The port propeller drives one float of a twin-screw bait boat, 7 kg laden, at 60 m/min or better. Seen from astern it turns anticlockwise to go ahead; it also runs astern.

Datum: the aft face of the thrust washer on the shaft, measured aft in mm. The shaft is 3.96 in diameter, with a flat 1.5 from its axis. Both end at a shoulder at 12, followed by an M3 thread to 19 for a lock nut 4 high. The washer is 12 across.

The motor turns it at 7,000 rpm under load with 0.045 N m, and can reach 0.125 N m when weed stalls it. About 6 N of thrust is wanted. Hull and guard leave a clear radius of 25 around the axis. Expect fresh water, weed and grit. 10,000 a year.

Thrust at low boat speed within a 25 mm radius calls for as large a disc as fits. I choose 42 mm, which leaves 4 mm for weed and grit to pass. A pitch of 26 mm gives 3.0 m/s without slip at 7,000 rpm, three times the target speed, so the blades still push hard at 1 m/s.

It is moulded in PA6-GF30, which keeps thin blades stiff and does not rust; they measure 1.5 mm along the axis. The three blades each span at most 115°, so they never overlap along the axis and a plain two-part mould can open. The hub, about 9 mm across, is drafted both ways for the same reason.

The bore has a flat along its full 12 mm. At 0.125 N m it bears about 9 MPa on average. A 2 mm web behind the bore is clamped between the shaft's shoulder and the nut. The helix is left-handed, to suit the rotation.

The part in CadQuery (millimetres):

```python
"""Propeller port."""

from math import cos, radians, sin, sqrt, tan
import cadquery as cq

DRAFT = 1
BUSH_BORE_D = 4
SHAFT_FLAT = 1.5
PROP_D, PROP_PITCH, HUB_D, HUB_L, HUB_WEB = 42, 26, 9, 14, 2  # the nut clamps the web to the shaft's shoulder
BLADES, BLADE_T, BLADE_SPAN = 3, 1.5, 115


def screw_sector(start, end, lift, top, inner=2, outer=PROP_D / 2 + 2):
    """The room between a right-handed helical face of the propeller's pitch and the same face raised by top, from one angle to another."""
    sections = []
    for k in range(9):
        a = start + (end - start) * k / 8
        x, y = cos(radians(a)), sin(radians(a))
        z = HUB_L / 2 + lift + a * PROP_PITCH / 360
        corners = [(inner, z), (outer, z), (outer, z + top), (inner, z + top)]
        sections.append(cq.Wire.makePolygon([cq.Vector(r * x, r * y, h) for r, h in corners], close=True))
    return cq.Solid.makeLoft(sections)


def around(shape):
    """The shape repeated for each blade."""
    return cq.Workplane("XY").polarArray(0, 0, 360, BLADES).eachpoint(shape)


def bore_profile(plane, grow=0):
    """The shaft's round with its flat, drawn on a workplane."""
    r, flat = BUSH_BORE_D / 2 + 0.03 + grow, SHAFT_FLAT + 0.05 + grow
    x = sqrt(r**2 - flat**2)
    return plane.moveTo(x, flat).lineTo(-x, flat).threePointArc((0, -r), (x, flat)).close()


def make_propeller_starboard():  # right-handed
    taper = HUB_L * tan(radians(DRAFT))
    share = 180 / BLADES

    plan = cq.Workplane("XY").center(PROP_D / 2 - 10, 0).ellipse(10, 8.6).extrude(HUB_L)
    blade = plan.intersect(
        cq.Workplane(obj=screw_sector(-BLADE_SPAN / 2, BLADE_SPAN / 2, -BLADE_T / 2, BLADE_T, HUB_D / 2 - 1))
    )

    # The hub is drafted away from the blades on both sides
    hub = cq.Workplane(obj=cq.Solid.makeCone(HUB_D / 2 + taper, HUB_D / 2, HUB_L))
    core = cq.Solid.makeCone((HUB_D - taper) / 2, (HUB_D + taper) / 2, HUB_L)
    room = screw_sector(-share, share, -HUB_L, HUB_L).cut(core)
    propeller = hub.cut(around(room)).union(around(blade.val()))

    depth = HUB_L - HUB_WEB
    bore = bore_profile(cq.Workplane("XY"), depth * tan(radians(0.55)))
    bore = bore_profile(bore.workplane(offset=depth, origin=(0, 0, 0))).loft(ruled=True)
    screw = cq.Workplane("XY", origin=(0, 0, depth)).circle(3.05 / 2).extrude(HUB_WEB)  # M3
    return propeller.cut(bore).cut(screw)


result = make_propeller_starboard().mirror("YZ")
```
